Outer body of a palm-sized toy robot car: low, sporty, gloss white. x is left, y rearward from mid-length, z up from the table, in mm.

- Sits on four chassis posts at (±25, -22, 28) and (±18.4, 42.5, 23), with cupped tops 4.4 across and 2.3 holes.
- Carries the roof unit, about 75 x 50, at (±18.5, -31) and (±22.5, 34), z 28.3. A hand brings 100 N through it.
- Leaves room for a nose panel 29 wide, a headlight band 55 wide, and a micro USB plug from above at (0, 44.7), socket mouth at z 31.
- Takes domed wheel caps with six 1.3 slots and 3 x 2 pegs: 20.6 across at y -30.3, z 14.5; 18.6 at y 30.4, z 13.5.
- Clears the drive wheels hidden behind the rear rims: 24 across at y 30.5, z 12, with axle heads out to x ±30.7.
- Meets the chassis at z 5 along the sides; the seam steps up to 11.4 at y ±45 and rises from there to about 15 at the ends of nose and tail.
- Stays within 120 x 80 x 50; is lowered on from above.
- 30,000 a year.

A glossy, curved skin at 30,000 a year means injection moulding, and ABS gives gloss and toughness. The wall is 1.6 mm, but 1.1 in the sunk bonnet and the deck's front corners, and from 1.0 to 2.8 in the doors and the strips just above and below them. The inside stays filled above the doors' hollow so that the core can draw. Check the first mouldings for sinks in the gloss there.

The mould opens upward, but the wheel rims and hollowed doors are undercut that way. Two side slides form them, so the body stays one piece. The rims would be thick lumps that sink, so niches open from below hollow them out.

Eight bosses, 4.2 mm across with 1.6 mm pilots, take 2 mm tapping screws: four onto the chassis posts, four for the roof unit. If a hand leans on one corner, a single roof screw may see most of the 100 N. With some 3.3 mm of thread engaged that is 100/(π x 2 x 3.3) = 4.8 MPa of shear.

Each cap seat is 0.8 mm deep. Six white spokes, 1.1 mm wide, stand in it and fill the cap's slots, so the cap cannot turn. The charging opening flares outward to guide the plug. Bonnet, doors and deck lie 0.5 mm under the wings.

The part in build123d (millimetres):

```python
"""Shell."""

import math
from functools import cache
from build123d import *

DRAFT = 1
LEAN = math.tan(math.radians(DRAFT))
SIDES = (1, -1)
LOW = (Align.CENTER, Align.CENTER, Align.MIN)
HIGH = (Align.CENTER, Align.CENTER, Align.MAX)
RIBS = [(-20, 0), (-20, 15), (-20, 30), (-20, 42), (-20, 52), (-20, 63), (-20, 75), (-19, 86), (-13, 90), (-4, 90), (5, 90), (14, 90), (19, 96),
        (20, 108), (20, 122), (20, 138), (20, 158), (20, 180)]
SKIN = [
    [(34, 0), (33.5, 11), (32, 20), (29.5, 28.5), (26.5, 35), (20.5, 37.5), (13, 40.5)],
    [(35, 0), (34.5, 11), (33.5, 20), (30, 28), (27, 35), (21, 38), (13, 40.5)],
    [(38, 0), (37.5, 11), (36.5, 19.5), (32, 27.5), (28, 35), (21.5, 38.5), (13, 41)],
    [(41.5, 0), (40.5, 10.5), (40, 19.5), (35.5, 27), (29.5, 34.5), (22, 39), (13, 41.5)],
    [(42, 0), (41.5, 10), (41, 20), (38, 27.5), (31, 34), (22.5, 39.5), (13, 42)],
    [(39, 0), (38.5, 10), (38, 20), (37.5, 28.5), (31.5, 34), (23, 39.5), (13.5, 43)],
    [(35.5, 0), (35, 10), (34.5, 19.5), (34, 28.5), (31, 35), (23.5, 40), (14.5, 44.5)],
    [(33, 0), (32.5, 10), (32, 19), (31.5, 28), (29.5, 36), (24, 40), (15.5, 44)],
    [(31.5, 0), (31, 10), (30.5, 18.5), (30, 27.5), (28.5, 36), (24.5, 38), (15.5, 41)],
    [(32, 0), (31.5, 10), (31, 18), (30.5, 27), (29, 35), (24.5, 36), (15.5, 37.5)],
    [(33, 0), (32.5, 9.5), (31.5, 17.5), (31, 26.5), (29.5, 34), (24.5, 35), (15.5, 36)],
    [(33.5, 0), (32.5, 9.5), (31.5, 17.5), (31, 26), (29.5, 33.5), (25, 34.5), (16, 36)],
    [(34, 0), (33, 10), (32.5, 18), (32, 26), (30.5, 33.5), (26, 35), (16.5, 36.5)],
    [(36.5, 0), (36, 11), (35.5, 19.5), (34, 26.5), (32, 34.5), (27.5, 35.5), (16.5, 36.5)],
    [(40.5, 0), (40, 12), (39.5, 20.5), (36, 27), (32, 35), (29, 35.5), (16.5, 36)],
    [(40.5, 0), (40, 11.5), (39.5, 20), (35, 26), (30.5, 33), (28.5, 34), (16.5, 35)],
    [(37, 0), (36.5, 10.5), (35.5, 18.5), (33, 25), (30, 31.5), (27, 32.5), (16.5, 34)],
    [(35, 0), (34.5, 10), (33.5, 18), (32, 25), (30.5, 30.5), (26.5, 31.5), (16.5, 33.5)],
]
SKIN_TOP = (5, 46)  # where the ribs end, inside the canopy's opening
WALL = 1.6
PANEL_STEP = 0.5  # bonnet, doors and deck lie this far under the wings
SCOOP_DEPTH = 2.4
SCOOP_FRONT, SCOOP_REAR = (-15, 4), (19, 12)  # y over which the door's scoop deepens
SCOOP_OUTSIDE, SCOOP_SILL_SLOPE = ((8.5, 14.5), (35, 17)), -0.15  # z over which it deepens from the sill (at y = 0) and from the shoulder; the sill's slope
SCOOP_INSIDE = ((3, 16), (41, 27))
DECK_INSIDE = ((34, 40), (19, 12))  # y and x over which the inside follows the sunk deck, through which the shell is filled
CANOPY = [(7, -39.5), (10.5, -39.5), (11.5, -36.5), (15.5, -25), (16.5, -20.5), (20, -17.5), (22.5, -10), (24.5, 2), (26, 12), (24, 21),
          (21.5, 28.5), (20, 32), (16.5, 32.5), (7, 35.5)]
CANOPY_Z = 35  # the height at which that outline holds
BAND_PLANE = Plane((0, -44, 31), (1, 0, 0), (0, -1, 1))  # the headlight band is drawn looking down on the nose at 45 degrees
BAND = [(3, -3), (10, -4.5), (17, -7), (21.5, -6), (25, -2), (27, 3), (27.5, 7.5), (26, 10.5), (22, 8.5), (16, 4.5), (9, 1), (3, 0.5)]
NOSE_PANEL_W = 29.4
DOOR_EYE, DOOR_TILT, DOOR_DISTANCE = (4, 4, 12), 22, 32  # the door's edge flares from this point, through an outline at this tilt and distance
DOOR = [(-23, 22), (-19.5, 19.5), (-6.5, 14.5), (6, 11.5), (16.5, 14), (20.5, 15.5), (21.5, 14.5), (18.5, 11.5), (21, 3.5), (17.5, -2), (17, -12.5),
        (17, -18), (15, -20), (7.5, -18.5), (-7.5, -16.5), (-13.5, -14), (-22, -2), (-22, 8), (-22.5, 16), (-24.5, 21.5)]
BONNET = [(8, -47), (10.6, -38.5), (5, -37)]
DECK = [(17, 29), (19.8, 31.5), (27.5, 38.3), (27.2, 38.7), (19.7, 32.4), (13, 43.5), (9, 56)]  # with the fine crease that runs out over each rear wing
PORT_Y, PORT_W, PORT_L, PORT_Z = 44.7, 8.4, 3.4, 31  # z of the socket's mouth
PORT_FUNNEL_Z, PORT_FUNNEL = 30.5, 33  # the opening flares from this height, by this angle
WITNESS_X, WITNESS_W, WITNESS_DEPTH = 28.6, 0.3, 0.1  # the fine line from each headlight down to the bumper
GATE_W = 8
GATE_Y = 53.2
GATE_Z = 16.6
SILL_Z = 5
BUMPER_Y, BUMPER_Z, BUMPER_SLOPE, SILL_CORNER = 45, 11.4, 0.48, 3.6  # the seam between shell and chassis steps up here and rises to each end
FRONT_CAP, REAR_CAP = (-30.3, 14.5, 20.6), (30.4, 13.5, 18.6)
RIM_X, RIM_W, RIM_EDGE = 34.6, 2.3, 0.7
RIM_FLARE = [(RIM_X, 0, 0), (31.5, 2.1, 1.7), (26, 3.7, 2.7)]  # each rim blends into the wing through these circles: x, how much larger, how much higher
FAIRING = [(34.3, -0.2, -0.1, 0, 0), (30, 4.2, 9, 2.4, 5)]  # and into the sill through these ellipses: x, how much wider, taller, further inward and lower
RIM_CORES, RIM_CORE_END = [[(32.6, -30.2, 10.4, 16.8), (30.2, -29, 14.9, 14)], [(32.6, 30.5, 9.4, 15.6), (30.2, 31.3, 11.6, 15.2)]], 28
CAP_SEAT, CAP_EDGE, CAP_CROWN = 0.8, 0.9, 1.4
CAP_SLOTS, CAP_SLOT_W, CAP_SLOT_R = 6, 1.3, 4.2
CAP_PEG_D = 3
CAP_PEG_L = 2
GLUE_GAP = 0.2
EARS = [(18.5, -31), (22.5, 34)]
EAR_Z = 28.3
EAR_FLOORS = (37.5, 33.7)
PILOT_D = 1.6
BOSS_D = 4.2
TOWERS = [(25, -22, 28), (18.4, 42.5, 23)]  # where the shell's bosses stand on the chassis


def both(points):
    """Points of the left side, with their twins on the right."""
    return [(side * p[0], *p[1:]) for p in points for side in SIDES]


def mirrored(half):
    """A whole outline from its left half."""
    return half + [(-x, y) for x, y in reversed(half)]


def spline(points, steps, closed=False):
    """Points at even steps along the cubic B-spline of a control polygon."""
    spans = len(points) if closed else len(points) - 3
    points = [points[-1], *points, *points[:2]] if closed else points
    knots = list(range(-3, spans + 4)) if closed else [0] * 3 + list(range(spans + 1)) + [spans] * 3
    curve = []
    for step in range(spans * steps + (not closed)):
        t, k = step / steps, min(step // steps, spans - 1)
        d = points[k:k + 4]
        for r in (1, 2, 3):
            d = [d[i] + (d[i + 1] - d[i]) * ((t - knots[k + i + r]) / (knots[k + i + 4] - knots[k + i + r])) for i in range(4 - r)]
        curve.append(d[0])
    return curve


def surface(net, across, up, depth, closed=False):
    """Rows of points that lie depth(point) under the smooth surface of a control net."""
    rows = [spline(list(row), across, closed) for row in zip(*(spline(rib, up) for rib in net))]
    near = lambda k, count, ring=False: ((k - 1) % count, (k + 1) % count) if ring else (max(k - 1, 0), min(k + 1, count - 1))
    sunk = []
    for i, row in enumerate(rows):
        below, above = near(i, len(rows))
        sunk.append([])
        for j, point in enumerate(row):
            before, after = near(j, len(row), closed)
            sunk[i].append(point - (row[after] - row[before]).cross(rows[above][j] - rows[below][j]).normalized() * depth(point))
    return sunk


def hull(ribs, depth, up):
    """The solid whose two mirrored sides run through all ribs, flat above and below."""
    half = [[Vector(r * math.sin(math.radians(a)), y - r * math.cos(math.radians(a)), z) for r, z in rib] for (y, a), rib in zip(RIBS, ribs)]
    rings = surface(half + [[Vector(-p.X, p.Y, p.Z) for p in rib] for rib in half[-2:0:-1]], 3, up, depth, closed=True)
    for k, level in ((0, min), (-1, max)):
        z = level(p.Z for p in rings[k])
        rings[k] = [Vector(p.X, p.Y, z) for p in rings[k]]
    left = Face.make_surface_from_array_of_points([ring[:len(ring) // 2 + 1] for ring in rings], 0.02, min_deg=3)
    ends = [Face(Wire([edge, edge.mirror(Plane.YZ)])) for edge in left.edges() if edge.center().X > 1]
    return Solid(Shell([left, left.mirror(Plane.YZ), *ends]))


def ramp(value, start, end):
    t = min(max((value - start) / (end - start), 0), 1)
    return t * t * (3 - 2 * t)


def scoop(p, sill, shoulder):
    """How deep the door is hollowed at a point of the skin."""
    return SCOOP_DEPTH * ramp(p.Y, *SCOOP_FRONT) * ramp(p.Y, *SCOOP_REAR) * ramp(p.Z - SCOOP_SILL_SLOPE * p.Y, *sill) * ramp(p.Z, *shoulder)


@cache
def skin(depth=0, door=None):
    """The car's upper body, or what lies depth under its surface; with door, under that scoop too."""
    return hull([rib + [SKIN_TOP] for rib in SKIN], lambda p: depth + (scoop(p, *door) if door else 0), 5)


@cache
def room(depth=WALL):
    """The inside of the upper body."""
    deck = lambda p: PANEL_STEP * ramp(p.Y, *DECK_INSIDE[0]) * ramp(abs(p.X), *DECK_INSIDE[1])
    return hull([rib + [SKIN_TOP] for rib in SKIN], lambda p: depth + scoop(p, *SCOOP_INSIDE) + deck(p), 5)


def outline(points, grow=0, z=0):
    """The smooth closed curve inside an anticlockwise control polygon, grown outward."""
    corners = [Vector(x, y, z) for x, y in points]
    normals = [(b - a).normalized().cross(Vector(0, 0, 1)) for a, b in zip(corners[-1:] + corners, corners)]
    grown = [p + (m + n) * (grow / (1 + m.dot(n))) for p, m, n in zip(corners, normals, normals[1:] + normals[:1])]
    return Wire([Edge.make_bezier((a + b) / 2, b, (b + c) / 2) for a, b, c in zip(grown[-1:] + grown, grown, grown[1:] + grown[:1])])


def canopy_prism(grow, bottom, lean=LEAN):
    """The canopy's outline, drawn up from bottom with draft."""
    return Solid.make_loft([outline(mirrored(CANOPY), grow + (CANOPY_Z - z) * lean, z) for z in (bottom, 50)], ruled=True)


def band_prism(grow):
    return Solid.extrude(Face(outline(mirrored(BAND), grow, -12)), (0, 0, 40)).moved(BAND_PLANE.location)


def nose_prism(grow):
    """The gap in the shell under the headlight band, which the nose panel fills."""
    with BuildPart() as gap:
        with BuildSketch(BAND_PLANE.offset(-12)):
            Polygon(*mirrored([(NOSE_PANEL_W / 2 + grow + 0.3, -26), (NOSE_PANEL_W / 2 + grow - 0.2, -1.5)]), align=None)
        extrude(amount=40)
    return gap.part


def door_cone(side):
    way = Vector(side * math.cos(math.radians(DOOR_TILT)), 0, math.sin(math.radians(DOOR_TILT)))
    plane = Plane((side * DOOR_EYE[0], *DOOR_EYE[1:]), (0, side, 0), way)
    return Solid.make_loft([outline([(side * u * f, v * f) for u, v in DOOR], z=DOOR_DISTANCE * f).moved(plane.location) for f in (0.5, 1.2)], ruled=True)


def above_seam(drop=0):
    """All that lies above the shell's lower edge, lowered by drop."""
    half = [(BUMPER_Y - SILL_CORNER + drop / 2, SILL_Z - drop), (BUMPER_Y - 0.15 + drop, SILL_Z + SILL_CORNER - drop / 2),
            (BUMPER_Y + drop, BUMPER_Z - drop), (BUMPER_Y + 35, BUMPER_Z + 35 * BUMPER_SLOPE - drop), (BUMPER_Y + 35, 80)]
    with BuildPart() as above:
        with BuildSketch(Plane.YZ):
            Polygon(*mirrored(half), align=None)
        extrude(amount=70, both=True)
    return above.part


def rib(x0, x1, y0, y1, root, tip):
    """A block with draft, which has these sizes at its tip."""
    with BuildPart() as block:
        with BuildSketch(Plane.XY.offset(tip)):
            with Locations(((x0 + x1) / 2, (y0 + y1) / 2)):
                Rectangle(abs(x1 - x0), y1 - y0)
        with BuildSketch(Plane.XY.offset(root)):
            with Locations(((x0 + x1) / 2, (y0 + y1) / 2)):
                Rectangle(abs(x1 - x0) + abs(tip - root) * LEAN * 1.2, y1 - y0 + abs(tip - root) * LEAN * 1.2)
        loft(ruled=True)
    return block.part


def post(x, y, d, root, tip):
    """A round boss or core pin with draft, d across at its tip."""
    return Solid.make_cone(d / 2, d / 2 + abs(tip - root) * LEAN * 0.7, abs(tip - root), Plane((x, y, tip), z_dir=(0, 0, root - tip)))


def pilot(x, y, mouth, floor):
    """The hole for a tapping screw, with its lead-in."""
    with BuildPart() as hole:
        with BuildSketch(Plane.XZ):
            Polygon((0, -0.1), (PILOT_D / 2 + 0.4, -0.1), (PILOT_D / 2, 0.3), (PILOT_D / 2 - abs(floor - mouth) * LEAN * 0.6, abs(floor - mouth)),
                    (0, abs(floor - mouth)), align=None)
        revolve()
    return hole.part.moved(Plane((x, y, mouth), z_dir=(0, 0, floor - mouth)).location)


def flank(x, y, z, side):
    """The plane that looks outward from the car's side."""
    return Plane((side * x, y, z), (0, side, 0), (side, 0, 0))


def cap_form(d, lower=0):
    """A wheel cap's domed disc."""
    with BuildPart() as form:
        with BuildSketch(Plane.XZ):
            with BuildLine():
                Polyline((0, CAP_EDGE + CAP_CROWN - lower), (0, 0), (d / 2 + lower, 0), (d / 2 + lower - 0.05, CAP_EDGE - lower))
                TangentArc((0, CAP_EDGE + CAP_CROWN - lower), (d / 2 + lower - 0.05, CAP_EDGE - lower), tangent=(1, 0))
            make_face()
        revolve()
    return form.part


def spokes(d, width):
    with BuildSketch() as star:
        with PolarLocations((CAP_SLOT_R + d) / 2, CAP_SLOTS, 90):
            SlotOverall(d - CAP_SLOT_R - CAP_SLOT_W + width, width)
    return star.sketch


def rim(y, z, d, side):
    with BuildPart() as blend:
        for x, larger, higher in RIM_FLARE:
            with BuildSketch(flank(x, y, z + higher, side)):
                Circle(d / 2 + RIM_W + larger)
        loft()
        fillet(blend.faces().filter_by(GeomType.PLANE).sort_by(SortBy.AREA)[0].edges(), RIM_EDGE)
    return blend.part


def fairing(y, z, d, side):
    """It blends a rim into the sill."""
    with BuildPart() as blend:
        for x, wider, taller, inward, lower in FAIRING:
            with BuildSketch(flank(x, y - math.copysign(inward, y), z - lower, side)):
                Ellipse(d / 2 + RIM_W + wider, d / 2 + RIM_W + taller)
        loft(ruled=True)
    return blend.part


def rim_core(arches, side, grow=0):
    """The niche that hollows a rim from behind. It opens downward, with draft"""
    with BuildPart() as niche:
        for x, y, half, spring in [*arches, (RIM_CORE_END, *arches[-1][1:])]:
            half += grow
            with BuildSketch(flank(x + grow, y, 0, side).rotated((0, -side * DRAFT, 0))):
                with BuildLine():
                    Polyline((half, spring), (half + spring * LEAN, 0), (-half - spring * LEAN, 0), (-half, spring))
                    ThreePointArc((half, spring), (0, spring + half - 0.2), (-half, spring))
                make_face()
        loft(ruled=True)
    return niche.part


def cap_seat(d):
    """The recess for a cap, in which six white spokes stand."""
    with BuildPart() as star:
        extrude(spokes(d, CAP_SLOT_W - 0.2), CAP_EDGE + CAP_CROWN)
        add(cap_form(d + 0.4, 0.15), mode=Mode.INTERSECT)
    with BuildPart() as seat:
        Cone(d / 2 + 0.1, d / 2 + 0.2, 4, align=LOW)
        Cylinder((CAP_PEG_D + GLUE_GAP) / 2, CAP_PEG_L + 1, align=HIGH)
    return seat.part, star.part


SHELL_BOSSES = both([
    *[(x, y, z, z + 8) for x, y, z in TOWERS],
    *[(*at, EAR_Z, floor) for at, floor in zip(EARS, EAR_FLOORS)],
])


@cache
def shell_blank():
    """The shell without its opening in the nose."""
    with BuildPart() as panels:
        with BuildSketch(Plane.XY.offset(SILL_Z)):
            Polygon(*mirrored(BONNET), align=None)
            Polygon(*mirrored(DECK), align=None)
        extrude(amount=45)
        add([door_cone(side) for side in SIDES])
        add(skin(PANEL_STEP, SCOOP_OUTSIDE), mode=Mode.SUBTRACT)
    with BuildPart() as hollow:
        add(room())
        add([rim_core(arches, side) for arches in RIM_CORES for side in SIDES])
        add([post(x, y, BOSS_D, 50, end) for x, y, end, _ in SHELL_BOSSES], mode=Mode.SUBTRACT)
    with BuildPart() as witness:
        with Locations(*both([(WITNESS_X, FRONT_CAP[0] - 7, 0)])):
            Box(WITNESS_W, 20, CANOPY_Z, align=(Align.CENTER, Align.MAX, Align.MIN))
        add(skin(WITNESS_DEPTH), mode=Mode.SUBTRACT)
    with BuildPart() as shell:
        add(skin())
        add(witness.part, mode=Mode.SUBTRACT)
        add([fairing(*cap, side) for cap in (FRONT_CAP, REAR_CAP) for side in SIDES])
        add(above_seam(), mode=Mode.INTERSECT)
        add([rim(*cap, side) for cap in (FRONT_CAP, REAR_CAP) for side in SIDES])
        add(panels.part, mode=Mode.SUBTRACT)
        add(rib(-GATE_W / 2 - 0.2, GATE_W / 2 + 0.2, GATE_Y - 1, GATE_Y, BUMPER_Z, GATE_Z) & above_seam())
        add(hollow.part, mode=Mode.SUBTRACT)
        add(canopy_prism(0, EAR_Z), mode=Mode.SUBTRACT)
        for y, z, d in (FRONT_CAP, REAR_CAP):
            seat, star = cap_seat(d)
            with Locations(*[flank(RIM_X - CAP_SEAT, y, z, side) for side in SIDES]):
                add(seat, mode=Mode.SUBTRACT)
                add(star)
        with BuildSketch(Plane.XY.offset(PORT_Z - 3)):  # takes a micro USB B plug
            with Locations((0, PORT_Y)):
                RectangleRounded(PORT_W - 0.4, PORT_L - 0.4, 0.3)
        extrude(amount=6, taper=-4, mode=Mode.SUBTRACT)
        with BuildSketch(Plane.XY.offset(PORT_FUNNEL_Z - 0.3)):
            with Locations((0, PORT_Y)):
                RectangleRounded(PORT_W - 0.4, PORT_L - 0.4, 0.3)
        extrude(amount=3, taper=-PORT_FUNNEL, mode=Mode.SUBTRACT)
        add([pilot(*boss) for boss in SHELL_BOSSES], mode=Mode.SUBTRACT)
    return shell.part


with BuildPart() as shell:
    add(shell_blank())
    add(band_prism(0) + nose_prism(0), mode=Mode.SUBTRACT)

result = shell.part
```
